Each cheek of a prosthetic knee turns on a steel axle and is also pinched against a steel friction face that turns with the thigh. One part per side serves as both bearing and brake lining. Distances are from the knee's middle plane.

- Axle: 16.03 mm, ending at 28 mm, with a 1 mm lead-in.
- Friction face: flat, at 19 mm. It reaches 26 mm ahead of the axis and 14 mm elsewhere.
- Cheek: a bore of 18.00 mm in moulded plastic, with a seat face at 21.9 mm that slopes by 0.55° fore and aft. The seat's recess can be shaped to suit.
- Load: up to 2.2 kN across the axle and 150 N along it. The lining must not turn in the cheek.
- The thigh is pushed in between the two linings at assembly.
- It runs without grease, in salt water and sand, through 150°.
- 3,000 a year.

Acetal runs dry on steel and barely swells in water, so one moulding can be both sleeve and pad. Moulding also gives a pad that is not round, which turning would not.

The pad is a teardrop, 14 mm in radius, with a 6 mm lobe centred 20 mm ahead. In a matching recess the lobe stops it from turning, and it puts friction area furthest out when the knee is straight. The pad is 2.9 mm thick, and its back slopes by 0.55° as the seat does, so the friction face stays square. A 0.7 mm chamfer round the front lets the thigh wedge in.

The sleeve runs out to 28 mm. With 8 mm in full contact the pressure is 2,200 / (16 × 8) = 17 MPa. Its outside is 18.09 mm, a press fit in the cheek. The bore is moulded at 16.27 mm; the press fit closes it, and about 0.15 mm of running play remains.

CAD program (CadQuery, mm):

```python
"""Knee bush. A sleeve whose flange is the brake's pad; the back of the pad slopes as its seat does."""

import math
import cadquery as cq

KNEE_SEAT_Y = 21.9
SEAT_DRAFT = 0.55
KNEE_AXLE_D = 16
KNEE_BUSH_D = 18
KNEE_BUSH_Y = 28
PAD_R = 14
PAD_LOBE = (20, 6)
PAD_Y = 19
PAD_LEAD_IN = 0.7  # the thigh wedges in between the pads; the cheeks give 0.1 for each 40 N
BUSH_GRIP = 0.09
KNEE_PLAY = 0.27


def pad_outline(plane):
    """The teardrop of the friction faces, about the knee axis."""
    lobe_x, lobe_r = PAD_LOBE
    touch = math.acos((PAD_R - lobe_r) / lobe_x)
    ax, ay = PAD_R * math.cos(touch), PAD_R * math.sin(touch)
    bx, by = lobe_x + lobe_r * math.cos(touch), lobe_r * math.sin(touch)
    return (
        plane.moveTo(ax, ay)
        .threePointArc((-PAD_R, 0), (ax, -ay))
        .lineTo(bx, -by)
        .threePointArc((lobe_x + lobe_r, 0), (bx, by))
        .close()
    )


bore, seat = (KNEE_AXLE_D + KNEE_PLAY) / 2, (KNEE_BUSH_D + BUSH_GRIP) / 2

pad = (
    pad_outline(cq.Workplane("XY", origin=(0, 0, PAD_Y)))
    .extrude(KNEE_SEAT_Y + 0.5 - PAD_Y, taper=1)
    .faces("<Z")
    .edges()
    .chamfer(PAD_LEAD_IN)
)
above_seat = (
    cq.Workplane("XY", origin=(0, 0, KNEE_SEAT_Y))
    .transformed(rotate=(0, SEAT_DRAFT, 0))
    .rect(100, 100)
    .extrude(10)
)
sleeve = (
    cq.Workplane("XZ")
    .polyline([
        (0, PAD_Y + 1),
        (seat, PAD_Y + 1),
        (seat, KNEE_BUSH_Y - 0.6),
        (seat - 0.3, KNEE_BUSH_Y),
        (0, KNEE_BUSH_Y),
    ])
    .close()
    .revolve(360, (0, 0), (0, 1))
)
bush = (
    pad.cut(above_seat)
    .union(sleeve)
    .faces(">Z")
    .workplane(origin=(0, 0, KNEE_BUSH_Y))
    .hole(2 * bore)
)

result = bush
```
